- Job: close the rear of a drone's battery bay and tie its two decks together.
- Datum: centre of the member's front face; x across, y rearward, z up.
- Decks: 3 mm sheet, inner faces at z = ±37.5. M5 screws come through both at x = ±112, y = 12, and one more through the upper deck at x = 0, y = 12.
- Battery cradles: two flat legs 30 mm wide lie on the front face, centred on x = ±60.5. Each has M5 bolts at z = -20.5 and 24.5, with lock nuts behind.
- Room: side rails begin at x = ±124; the decks end at y = 25.
- Load: half of a 6.7 kg pack on each cradle leg, 72 N at 2.2 g, plus shear between the decks.
- Outdoors, in spray mist. Every gram costs flight time.
- 4,000 a year.

The loads are small, so stiffness between the decks and room for threads decide the shape. A channel gives both: its web stands against the cradles and its flanges lie against the decks.

It is sawn from 6061-T6 channel, 246 mm long, 75 high and 20 deep, then drilled and tapped in a jig. That leaves 1 mm to the rail at each end. The web is 3 mm. The flanges are 5 mm, so an M5 screw has a full diameter of thread without a nut.

Both flanges get the same three holes; the lower middle one stays empty.

Four 40 mm windows take 41 g out of the web. They sit at x = ±23 and ±98, which leaves a solid strip 35 mm wide behind each 30 mm cradle leg. Above and below them 12.5 mm of web remains to carry shear.

The model, in CadQuery:

```python
"""Tail member. Its origin is the brief's datum, but here x points rearward and y runs across."""

import cadquery as cq

CLEAR = {3: 3.4, 4: 4.5, 5: 5.5, 6: 6.6, 8: 9}  # ISO 273 medium


def both(x, *ys):
    return [(side * x, y) for side in (1, -1) for y in ys]


DECK_Z = 356
DECK_T = 3
DECK_GAP = 75
FLOOR_Z = DECK_Z + DECK_T
CHANNEL_T = 3
FLANGE_T = 5
MEMBER_W = 20
MEMBER_INSET = 12
TAIL_MEMBER_L = 246
TAIL_MEMBER_SCREW = 112
LIGHTENING_D = 40
PACK_X = 60.5
STRAP_BOLT_ZS = (376, 421)


def channel(width, length):
    """A channel along y: its back on x = 0, its flanges toward +x."""
    inside = (
        cq.Workplane("XY", origin=(CHANNEL_T, 0, 0))
        .box(2 * width, length, DECK_GAP - 2 * FLANGE_T, centered=(False, True, True))
        .edges("|Y")
        .fillet(1)
    )
    return cq.Workplane("XY").box(width, length, DECK_GAP, centered=(False, True, True)).cut(inside)


def member_holes(pitch):
    return [(MEMBER_INSET, y) for y in (pitch, 0, -pitch)]


def web_holes(heights):
    return both(PACK_X, *(z - FLOOR_Z - DECK_GAP / 2 for z in heights))


def member(length, pitch, *holes):
    """A narrow channel with three tapped holes in each flange, and (spots, diameter) holes in its web."""
    piece = channel(MEMBER_W, length).cut(
        cq.Workplane("XY").pushPoints(member_holes(pitch)).circle(5 / 2).extrude(DECK_GAP, both=True)
    )
    for spots, d in holes:
        piece = piece.cut(cq.Workplane("YZ").pushPoints(spots).circle(d / 2).extrude(CHANNEL_T))
    return piece


TAIL_MEMBER = (TAIL_MEMBER_L, TAIL_MEMBER_SCREW, (web_holes(STRAP_BOLT_ZS), CLEAR[5]), (both(23, 0) + both(98, 0), LIGHTENING_D))

result = member(*TAIL_MEMBER)
```
